- Top of a 12 g battery pack that a child slides under a toy quadcopter from the tail; pull at most 15 N, wrong way round impossible.
- Datum: craft centre on the belly's underside, nose +y.
- Belly: 0.9 thick. Track 7.0 wide, ending at y 10; its mouth is 9.6 wide behind y -17. Windows 3.8 x 2.9 at x ±7.6, from y -7.9 to -5.0.
- Socket to carry: grip 4.6 x 3 x 3 long, snout 4 x 2.2 x 4.5 long, shoulder at y 9.0, axis z 2.9. The snout plugs into the craft's shrouded header, whose mouth is at y 10.3. A charging shroud 3.3 deep must also go over the snout.
- Lid: joint at z -8.5, outline 22 x 41.6 centred on y -0.5, with corner lips 1 high and 1.0 inside the outline. Screws (1.4) rise 3.1 at x ±12.4, y 12.5 and -13.5.
- Cell: 18 wide, top at z -2.7; two 1.3 mm leads pass over it to the socket.
- 100,000 a year.

The latch, rails and socket seat all go into one ABS moulding, so the pack needs no separate springs or catches.

Two rails, 6.6 mm across, run in the 7.0 mm track. Four lugs reach 9.0 mm across and ride on the belly floor with 0.1 mm of play. Windows through the roof form their undersides, which saves slides in the tool. A 9.0 mm wall across the tail cannot enter the track, so the pack refuses to go in backwards.

Two tongues carry detents 0.9 mm high. With 0.2 mm between pack and belly, they dip 0.7 mm. Each is 13.3 mm long and tapers from 1.8 to 0.9 mm. The detent's crest bears 11.3 mm from the root, and the taper lowers the factor for an even beam from 1.5 to about 1.0; strain is about 1.0 x 1.8 x 0.7 / 11.3² = 1%. Holding flanks at 45 degrees let a pull release them, at an estimated 10 N. The same pull draws the snout from the header, which leaves 15 - 10 = 5 N for the connector; its parting force is still open, so measure the whole pull with the bought pair, and take a looser pair if it is over 15 N.

The rails end at y 10, which leaves 3.5 mm of snout for the charging shroud. A slot in the roof, 3.8 x 8 mm, passes the ready-crimped socket edgewise.

The part in FreeCAD (millimetres):

```python
"""Battery case. z = 0 is the floor under the craft, 18 below the belly's underside; x and y are the brief's."""

import math
import FreeCAD as App
import Part
from FreeCAD import Vector

WALL = 0.9
STOUT_WALL = 1.1  # the wall across the tail and the rib under the socket
DRAFT = 1.0
PLAY = 0.1
PACK_Z = 6.5
PACK_SEAM_Z = 9.5
BELLY_Z = 18
SCREW_D = 1.4
MIDDLE_SCREW = 5
PILOT_D = 1.1
TIP_ROOM = 0.6
PACK_W, PACK_L, PACK_Y, PACK_CORNER = 22, 41.6, -0.5, 1.4
PACK_TOP_Z = BELLY_Z - 0.2
EAR_X, EAR_Y, EAR_D, EAR_H = 12.4, 13, 4, 4.6
PACK_SEAT_Z = PACK_Z + 1.1
POWER_AXIS = 1.8
SNOUT_W = 4
SNOUT_H = 2.2
GRIP_W, GRIP_H, GRIP_L = 4.6, 3, 3
RAIL_X, RAIL_FROM_Y, RAIL_TO_Y, RAIL_NOSE = GRIP_W / 2 + PLAY + WALL, -20.6, 10, 0.4
CHEEK_TOP_Z = PACK_TOP_Z + 3
GRIP_Y = RAIL_TO_Y - WALL - PLAY  # the socket's shoulder
LUG_OUT, LUG_L, LUG_T, LUG_YS, LUG_Z = 1.2, 4, 1.2, (-11, 5), BELLY_Z + WALL + PLAY
LUG_RAMP = 0.6
LEAD_IN = 30
TONGUE_X, TONGUE_W, TONGUE_T, TONGUE_ROOT_Y, TONGUE_TIP_Y, TONGUE_SLIT = 7.6, 3, 1.8, -18.5, -5.2, 0.8
DETENT_H, DETENT_L, DETENT_HOLD, DETENT_LEAD = 0.9, 2.9, 45, 30  # its flanks: the one that holds, the one that leads in
LEAD_HOLE_W, LEAD_HOLE_Y, LEAD_HOLE_L = 3.8, 0.5, 8  # the socket passes it edgewise
BOARD_Z = 22.7


def lean(height, angle=DRAFT):
    return height * math.tan(math.radians(angle))


def prism(points, direction):
    return Part.Face(Part.makePolygon(points + points[:1])).extrude(direction)


def side_prism(points, x, width):
    """A profile of (y, z) points, extruded from x along +x."""
    return prism([Vector(x, y, z) for y, z in points], Vector(width, 0, 0))


def mirrored(shape):
    return shape.mirror(Vector(0, 0, 0), Vector(1, 0, 0))


def joined(arcs):
    """A closed wire of arcs with straight lines between them."""
    edges = []
    for i, arc in enumerate(arcs):
        edges += [Part.makeLine(arcs[i - 1].Vertexes[-1].Point, arc.Vertexes[0].Point), arc]
    return Part.Wire(edges)


def rounded_rectangle(width, length, radius, center):
    x, y = width / 2 - radius, length / 2 - radius
    corners = ((x, y, 0), (-x, y, 90), (-x, -y, 180), (x, -y, 270))
    return joined([Part.makeCircle(radius, center + Vector(i, j, 0), Vector(0, 0, 1), a, a + 90) for i, j, a in corners])


def pack_plan(inset, z):
    return rounded_rectangle(PACK_W - 2 * inset, PACK_L - 2 * inset, max(PACK_CORNER - inset, 0.3), Vector(0, PACK_Y, z))


def pack_body(inset, top_z, rounding):
    """The drafted block over the pack's plan, with its top edges rounded."""
    top_inset = inset + lean(top_z - PACK_SEAM_Z)
    body = Part.makeLoft([pack_plan(inset, PACK_SEAM_Z), pack_plan(top_inset, top_z)], True, True)
    return body.makeFillet(rounding, [e for e in body.Edges if e.CenterOfMass.z > top_z - 0.01])


def ear_plan(inset, y, z):
    radius, up = EAR_D / 2 - inset, Vector(0, 0, 1)
    return joined([
        Part.makeCircle(radius, Vector(EAR_X, y, z), up, -90, 90),
        Part.makeCircle(radius, Vector(-EAR_X, y, z), up, 90, 270),
    ])


def ear_places(z):
    return [Vector(x, PACK_Y + y, z) for x in (-EAR_X, EAR_X) for y in (-EAR_Y, EAR_Y)]


def lug_windows():
    """The windows under the four lugs, through which their undersides are formed, each with a ramp at its front."""
    low_z, run = PACK_TOP_Z - 2 * WALL, lean(LUG_RAMP, 90 - LEAD_IN)
    windows = []
    for front in (y + LUG_L / 2 for y in LUG_YS):
        window = side_prism([(front - LUG_L, low_z), (front, low_z), (front, LUG_Z + LUG_RAMP), (front - run, LUG_Z), (front - LUG_L, LUG_Z)], RAIL_X, LUG_OUT)
        windows += [window, mirrored(window)]
    return windows


def pack_rails():
    """Two rails with chamfered noses. At the front they cradle the socket and leave its snout free for header or charging lead;
    at the tail a wall, too wide for the track, keeps the pack from going in backwards."""
    back_y, gap, seat_z = GRIP_Y - GRIP_L - PLAY - WALL, RAIL_X - WALL, BOARD_Z - POWER_AXIS - GRIP_H / 2
    rails = side_prism([(RAIL_FROM_Y, PACK_TOP_Z), (RAIL_TO_Y, PACK_TOP_Z), (RAIL_TO_Y, CHEEK_TOP_Z), (back_y, CHEEK_TOP_Z), (back_y - 1, LUG_Z + LUG_T), (RAIL_FROM_Y, LUG_Z + LUG_T)], -RAIL_X, 2 * RAIL_X)
    noses = [e for e in rails.Edges if e.CenterOfMass.y > RAIL_TO_Y - 0.01 and e.BoundBox.XLength < 0.01]
    rails = rails.makeChamfer(RAIL_NOSE, noses)
    rails = rails.cut(Part.makeBox(2 * gap, back_y - RAIL_FROM_Y, 4, Vector(-gap, RAIL_FROM_Y, PACK_TOP_Z)))

    # pocket for the socket's grip, with a lead-in
    pocket_y, pocket_l = GRIP_Y - GRIP_L - PLAY, GRIP_L + 2 * PLAY
    rails = rails.cut(Part.makeBox(2 * gap, pocket_l, 4, Vector(-gap, pocket_y, seat_z)))
    for x in (-gap, STOUT_WALL / 2):
        rails = rails.cut(Part.makeBox(gap - STOUT_WALL / 2, pocket_l, seat_z - PACK_TOP_Z, Vector(x, pocket_y, PACK_TOP_Z)))
    outlines = []
    for grow in (0, 0.3):
        x, y1, y2, z = gap + grow, pocket_y - grow, pocket_y + pocket_l + grow, CHEEK_TOP_Z - 0.3 + grow
        outlines.append(Part.makePolygon([Vector(-x, y1, z), Vector(x, y1, z), Vector(x, y2, z), Vector(-x, y2, z), Vector(-x, y1, z)]))
    rails = rails.cut(Part.makeLoft(outlines, True, True))

    # notches for snout and leads
    notch_w, notch_z = SNOUT_W + PLAY, BOARD_Z - POWER_AXIS - SNOUT_H / 2 - PLAY / 2
    rails = rails.cut(Part.makeBox(notch_w, 3 * GRIP_L, 4, Vector(-notch_w / 2, GRIP_Y - 1.5 * GRIP_L, notch_z)))

    tail_x = RAIL_X + LUG_OUT
    tail = Part.makeBox(2 * tail_x, STOUT_WALL, CHEEK_TOP_Z - PACK_TOP_Z, Vector(-tail_x, RAIL_FROM_Y, PACK_TOP_Z))
    return rails.fuse(tail).removeSplitter()


ceiling_z = PACK_TOP_Z - WALL
case = pack_body(0, PACK_TOP_Z, 0.5)
for y in (PACK_Y - EAR_Y, PACK_Y + EAR_Y):
    ear = Part.makeLoft([ear_plan(0, y, PACK_SEAM_Z), ear_plan(lean(EAR_H, 3 * DRAFT), y, PACK_SEAM_Z + EAR_H)], True, True)
    case = case.fuse(ear)
case = case.cut(pack_body(WALL, ceiling_z, WALL / 3))

pilot_r, sink_r = PILOT_D / 2, SCREW_D / 2 + PLAY
for place in ear_places(PACK_SEAM_Z):
    case = case.cut(Part.makeCylinder(pilot_r, PACK_SEAT_Z + MIDDLE_SCREW + TIP_ROOM - PACK_SEAM_Z, place))
    case = case.cut(Part.makeCone(sink_r, pilot_r, sink_r - pilot_r, place))
case = case.fuse(pack_rails()).removeSplitter()

# Four lugs ride on the belly's floor; each has a lead-in at its front
for y in LUG_YS:
    tip, front = RAIL_X + LUG_OUT, y + LUG_L / 2
    outline = [(RAIL_X, front - LUG_L), (tip, front - LUG_L), (tip, front - 0.5), (tip - 0.5, front), (RAIL_X, front)]
    lug = prism([Vector(px, py, LUG_Z) for px, py in outline], Vector(0, 0, LUG_T))
    case = case.fuse(lug).fuse(mirrored(lug))
case = case.removeSplitter()
for window in lug_windows():
    case = case.cut(window)

# Two tapered tongues with a detent each. They point forward, so a pull on the pack bends them out of their windows
heel_y = PACK_Y - PACK_L / 2 + WALL / 2
detent_y, detent_top_z = TONGUE_TIP_Y - DETENT_L, PACK_TOP_Z + DETENT_H
hold_run, lead_run = lean(DETENT_H, 90 - DETENT_HOLD), lean(DETENT_H, 90 - DETENT_LEAD)
for x in (-TONGUE_X, TONGUE_X):
    tongue = side_prism([(heel_y, ceiling_z), (heel_y, PACK_TOP_Z - TONGUE_T), (TONGUE_ROOT_Y, PACK_TOP_Z - TONGUE_T), (TONGUE_TIP_Y, ceiling_z)], x - TONGUE_W / 2, TONGUE_W)
    detent = side_prism([(detent_y, PACK_TOP_Z), (TONGUE_TIP_Y, PACK_TOP_Z), (TONGUE_TIP_Y - lead_run, detent_top_z), (detent_y + hold_run, detent_top_z)], x - TONGUE_W / 2, TONGUE_W)
    case = case.fuse(tongue).fuse(detent)
case = case.removeSplitter()

# The slits that free them, and the hole for the cell's leads
slit_z, tongue_l = PACK_TOP_Z - TONGUE_T, TONGUE_TIP_Y - TONGUE_ROOT_Y
for x in (-TONGUE_X, TONGUE_X):
    slit = Part.makeBox(TONGUE_W + 2 * TONGUE_SLIT, tongue_l + TONGUE_SLIT, TONGUE_T, Vector(x - TONGUE_W / 2 - TONGUE_SLIT, TONGUE_ROOT_Y, slit_z))
    slit = slit.cut(Part.makeBox(TONGUE_W, tongue_l, TONGUE_T, Vector(x - TONGUE_W / 2, TONGUE_ROOT_Y, slit_z)))
    case = case.cut(slit)
lead_hole = rounded_rectangle(LEAD_HOLE_W, LEAD_HOLE_L, 0.5, Vector(0, LEAD_HOLE_Y, slit_z))
case = case.cut(Part.Face(lead_hole).extrude(Vector(0, 0, TONGUE_T)))

result = case.removeSplitter()
Part.show(result)
```
